- Holds the camera and its lamps in the nose of a robotic mower, dry under a hose.
- Datum: centre line; distances rearward from the mower's nose; heights from the housing's seat.
- Seat: two 2.9 mm screws at ±17 mm, 90 mm back. The cables pass down an 8 mm hole between them, with a foam gasket round it.
- Camera: a board 38 mm wide, 28 mm high and 1.6 mm thick, its front at 54 mm. The lens axis is 16.5 mm up, and the lens reaches forward to 31.4 mm.
- Lamp board: 52 mm wide, 46.5 mm high and 1.6 mm thick, its front at 41 mm. An opening 28 mm wide and 25 mm high at its foot lets the lens through. Its four LEDs are 38 mm up, 10 mm apart.
- Both boards go in from above. A gasketed cap then closes the top, 51 mm up, with four screws at ±39.5 mm, 45 and 94 mm back.
- The camera looks straight ahead.
- Room: 100 mm wide up to 20 mm height, 125 mm above; a wall stands at 104 mm.
- Sun, rain, mud. 10,000 a year.

Everything goes in from above, so the housing is an open-topped box with 2.5 mm walls. PC-ABS takes knocks at the nose and holds its size round the windows.

The face leans forward by 3.6 mm over its height of 51 mm. It has a window of 44 × 21 mm for the lens and one of 44 × 10 mm for the lamps. Each has a ledge 1.1 mm wide on which a clear pane is bonded, and a raised bezel.

Pairs of upright slots, 1.7 mm wide at the foot and drafted to 2.7 mm at the top, take the edges of the two boards. They need no screws, because the cap can hold them down.

The body is about 60 mm wide at the foot. It widens to 91 mm near the top, where the bosses for the cap's screws need the room. The floor has two screw holes and the cable hole.

The core draws upward out of the housing, and one slide forms the face with both windows.

CAD program (build123d, mm):

```python
"""Camera housing. x = 0 is the centre line, y runs rearward from the mower's nose, and z runs up, with the housing's seat at z = 204."""

import math
from functools import cache
from build123d import *

SIDES = (1, -1)
DRAFT = 1
VESTIGE = 0.6
BOARD_T = 1.6
CAMERA_LEVELS = [(204, 25, 28, 29, 32), (232, 27.5, 26, 31.5, 30.5), (242, 29, 25.3, 44.5, 38), (255, 30, 24.4, 45.5, 37.5)]
CAMERA_BACK_Y, CAMERA_WALL, CAMERA_SCREWS, CAMERA_FEET, CAMERA_WAY = 100, 2.5, [(39.5, 45), (39.5, 94)], (17, 90), (0, 90)
CAMERA_WINDOW, LAMP_WINDOW = (22, 210, 231), (22, 237, 247)  # half width, from and to
CAMERA_BOSS = (23.5, 234)
LAMP_Y = 41
IMAGER_Y = 54
CAMERA_WAY_D = 8


def rounded(corners):
    """A face from corners (u, v) or (u, v, radius)."""
    with BuildSketch(mode=Mode.PRIVATE) as sketch:
        with BuildLine():
            FilletPolyline(*[c[:2] for c in corners], radius=[c[2] if len(c) > 2 else 0 for c in corners], close=True)
        make_face()
    face = sketch.sketch.face()
    return face if face.normal_at().Z > 0 else -face


def symmetric(half):
    """The corners of a whole outline from those of its left half."""
    return [*half, *[(-c[0], *c[1:]) for c in half[::-1] if c[0]]]


def peg(d, at, z0, z1, draft=0.0):
    """An upright round of diameter d at z0 that narrows toward z1 by its draft."""
    plane, d1 = Plane((*at[:2], z0), z_dir=(0, 0, z1 - z0)), d - 2 * abs(z1 - z0) * math.tan(math.radians(draft))
    return Solid.make_cone(d / 2, d1 / 2, abs(z1 - z0), plane) if draft else Solid.make_cylinder(d / 2, abs(z1 - z0), plane)


def pilot(d, at, z0, z1):
    """The cored hole for a thread-forming screw that enters at z0."""
    return peg(d + 0.1, at, z0, z1, 0.5)


def pairs(points):
    """Each place on the left, and its twin on the right."""
    return [(s * p[0], *p[1:]) for p in points for s in SIDES if p[0] or s > 0]


def shifted(before, here, after, by):
    """The corner of a line that runs that far to the left of the one through these three."""
    a, b = (Vector(0, 0, 1).cross(Vector(q[0] - p[0], q[1] - p[1])).normalized() for p, q in ((before, here), (here, after)))
    place, radius = Vector(*here[:2]) + (a + b) * by / (1 + a.dot(b)), here[2] if len(here) > 2 else 0
    return place.X, place.Y, radius and max(radius - math.copysign(1, a.cross(b).Z) * by, 0.5)


def inset(corners, by):
    """The corners of an outline that lies that far inside an anticlockwise one."""
    return [shifted(*three, by) for three in zip([corners[-1], *corners], corners, [*corners[1:], corners[0]])]


def stacked(levels, plane=Plane.XY):
    """A solid that runs straight from outline to outline; each level is (height, corners)."""
    return Solid.make_loft([plane.offset(z) * rounded(corners).outer_wire() for z, corners in levels], ruled=True)


def drafted(corners, z0, z1, draft=DRAFT, plane=Plane.XY):
    """A prism with that outline at z0, which narrows toward z1 by its draft."""
    return stacked([(z0, corners), (z1, inset(corners, abs(z1 - z0) * math.tan(math.radians(draft))))], plane)


def oblong(u0, u1, v0, v1, radius=0):
    (u0, u1), (v0, v1) = sorted((u0, u1)), sorted((v0, v1))
    return [(u0, v0, radius), (u1, v0, radius), (u1, v1, radius), (u0, v1, radius)]


def rib(start, end, z0, z1, thick=2.2, draft=0.6, plane=Plane.XY):
    """A rib from start to end in plan, that thick at its root z0."""
    a, b = Vector(*start), Vector(*end)
    side = Vector(0, 0, 1).cross(b - a).normalized() * thick / 2
    return drafted([(p.X, p.Y) for p in (a - side, b - side, b + side, a + side)], z0, z1, draft, plane)


def camera_plan(level, depth):
    _, face, y, half, side_y = level
    return inset(symmetric([(face, y, 4), (half, side_y, 4), (half, CAMERA_BACK_Y - (CAMERA_LEVELS[-1][0] - level[0]) / 40, 6)]), depth)


def camera_face():
    """The plane of the camera's face, which looks a little downward; its y is the height."""
    (z0, _, y0, *_), (z1, _, y1, *_) = CAMERA_LEVELS[0], CAMERA_LEVELS[-1]
    return Plane((0, y0 + (y0 - y1) * z0 / (z1 - z0), 0), x_dir=(1, 0, 0), z_dir=(0, z0 - z1, y1 - y0))


def window(size, depth):
    half, z0, z1 = size
    return inset(oblong(-half, half, z0, z1, 4.5), depth)


def window_opening(size):
    """The opening with the ledge on which its pane is bonded, eased at one end for the pane's gate."""
    half, z0, z1 = size
    relief = oblong(half - 2, half + VESTIGE, (z0 + z1) / 2 - 1.5, (z0 + z1) / 2 + 1.5, 0.5)
    return drafted(window(size, 0), 1.5, -0.5, 5, camera_face()).fuse(drafted(window(size, 1.2), 0, -4, 5, camera_face()), drafted(relief, 1.5, -0.3, 5, camera_face()))


@cache
def make_camera_housing():
    wall, floor, top, face = CAMERA_WALL, CAMERA_LEVELS[0][0], CAMERA_LEVELS[-1][0], camera_face()
    with BuildPart() as housing:
        add(stacked([(level[0], camera_plan(level, 0)) for level in CAMERA_LEVELS]))
        add([drafted(window(size, -2.6), -1, 1.5, 8, face) for size in (CAMERA_WINDOW, LAMP_WINDOW)])  # bezels
        add(face * peg(5, CAMERA_BOSS, -1, 1.8, 8))
        add(stacked([(level[0] + rise, camera_plan(level, wall)) for level, rise in zip(CAMERA_LEVELS, (wall, 1.2, 1.2, 0))]), mode=Mode.SUBTRACT)
        # Bosses for the cap, and slots for the lamp board and the camera module
        flare = stacked([(level[0] + 0.5, camera_plan(level, wall / 2)) for level in CAMERA_LEVELS])
        inside = [peg(7.8, p, top, 232, -0.6) for p in pairs(CAMERA_SCREWS)]
        slots = []
        for x, y, s in [(x, y + BOARD_T / 2, s) for x, y in ((26.1, LAMP_Y), (19.1, IMAGER_Y)) for s in SIDES]:
            inside += [drafted(oblong(s * (x - 2.4), s * (x + 2.4), y - 3.2, y + 3.2), floor + 1, top - 3, 0.6),
                       rib((s * (x + 1), y), (s * 48, y), floor + 1, top - 3, 2.4, 0.6)]
            slots.append(drafted(oblong(s * (x - 4), s * x, y - 0.85, y + 0.85), floor + wall, top, -0.6))
        add([part.intersect(flare).solid() for part in inside])
        add(slots, mode=Mode.SUBTRACT)
        add([window_opening(CAMERA_WINDOW), window_opening(LAMP_WINDOW)], mode=Mode.SUBTRACT)
        add([pilot(2.3, p, top, top - 12) for p in pairs(CAMERA_SCREWS)] + [peg(3.2, p, floor, floor + wall) for p in pairs([CAMERA_FEET])]
            + [peg(CAMERA_WAY_D, CAMERA_WAY, floor, floor + wall)], mode=Mode.SUBTRACT)
    return housing.part


result = make_camera_housing()
```
